Eight M20 socket-head screws of class 12.9 hold a robot's cast feet to its stand, and each needs a part under its head that helps it to keep its tension through years of starts and stops. A foot is 36 thick there, with a 22 hole and a faced seat 42 across; below it the screw enters 28.75 of thread in a steel plate, its head is 30 across, and its length may be chosen from the catalogue. The robot's tilting moment adds up to 9 kN to a screw, the hall is dusty, and 960 pieces are needed a year.

A screw that grips only 36 of iron is 1.8 diameters long and loses much of its tension when the joint settles by a few hundredths. A sleeve 55 long raises the grip to 91, or 4.6 diameters, so the screw stretches nearly twice as far for the same tension. It isn't the full 2.5 times of the grips, because 68 of the longer screw is plain shank, which is stiffer than thread. A standard 120 screw then fills the plate's thread.

The sleeve is 34 outside, which stays on the 42 seat and is wider than the head, and 21 inside, which guides the screw. It is turned from C45 bar and blackened, with 0.8 chamfers.

The narrowest face is under the head, between 22.6 and the 28.9 at which a standard head's bearing face ends: 255 mm². At 60 kN it sees 235 MPa. The tightening torque has to be set by this face, and not by the screw's own strength.

CAD program (CadQuery, mm):

```python
"""Bolt sleeve."""

import cadquery as cq

EDGE = 0.8
SLEEVE_LONG = 55

result = (
    cq.Workplane("XY")
    .circle(34 / 2)
    .circle(21 / 2)
    .extrude(SLEEVE_LONG)
    .edges("%CIRCLE")
    .chamfer(EDGE)
)
```
